At each side of a chest, a rail ties the front and rear legs together near the floor and holds the bottom edge of a side panel. The legs' facing surfaces are 310 mm apart.

Take the datum midway between the legs, on their outer face, at the height where the panel's visible opening starts. The panel has a 6 mm tongue whose middle lies 11 mm in from the outer face and whose lower edge stands 6 mm below the datum. It must stay free to move along the rail as it swells. The legs reach 50 mm inward. Floor-cleaning clearance limits the rail to 54 mm below the datum.

The panel weighs 22 N. The rail is seen from the room and must stand sanding. Make 4,000 a year.

With only 22 N to carry, the rail is sized by its joints. It is solid oak, 310 × 22 × 43 mm, sawn from planed strip. That leaves 11 mm of the height allowed underneath.

A groove 6.35 mm wide, the width of a quarter-inch cutter, runs the full length. It is 6 mm deep, so the panel stands on its floor. The panel isn't glued and can swell along the rail.

Each end takes two 8 mm dowels, 16 mm apart, in 21 mm deep holes. The diameter is about a third of the rail's thickness. The pair sits 3 mm below mid-height because the groove removes wood above. This leaves about 6.4 mm between the upper hole and the groove, and the same below the lower hole. The long edges are rounded by 1 mm.

The part in FreeCAD (millimetres):

```python
"""Lower side rail, with x along it and z up. The origin is its centre, 11 mm inward of the datum and 21.5 mm below it."""

import FreeCAD as App
import Part
from FreeCAD import Vector

CASE_D = 380
POST_D = 35
RAIL_H = 43
RAIL_T = 22
EASE = 1  # on planed edges
DOWEL_PITCH = 16
DOWEL_HOLE, DOWEL_DEPTH = 8.1, 21
GROOVE_W = 6.35
RAIL_GROOVE = 6
SIDE_SPAN = CASE_D - 2 * POST_D
UPRIGHT_PAIR = [(0, s * DOWEL_PITCH / 2) for s in (-1, 1)]
SIDE_PAIR = [(y, z - RAIL_GROOVE / 2) for y, z in UPRIGHT_PAIR]  # in a lower side rail, clear of its groove

dowel_holes = [
    Part.makeCylinder(DOWEL_HOLE / 2, DOWEL_DEPTH, Vector(s * SIDE_SPAN / 2, y, z), Vector(-s, 0, 0))
    for s in (-1, 1)
    for y, z in SIDE_PAIR
]

groove = Part.makeBox(
    SIDE_SPAN, GROOVE_W, RAIL_GROOVE,
    Vector(-SIDE_SPAN / 2, -GROOVE_W / 2, RAIL_H / 2 - RAIL_GROOVE),
)

rail = Part.makeBox(
    SIDE_SPAN, RAIL_T, RAIL_H,
    Vector(-SIDE_SPAN / 2, -RAIL_T / 2, -RAIL_H / 2),
)
long_edges = [e for e in rail.Edges if e.BoundBox.XLength > SIDE_SPAN / 2]
rail = rail.makeFillet(EASE, long_edges)

result = rail.cut(dowel_holes + [groove]).removeSplitter()
Part.show(result)
```
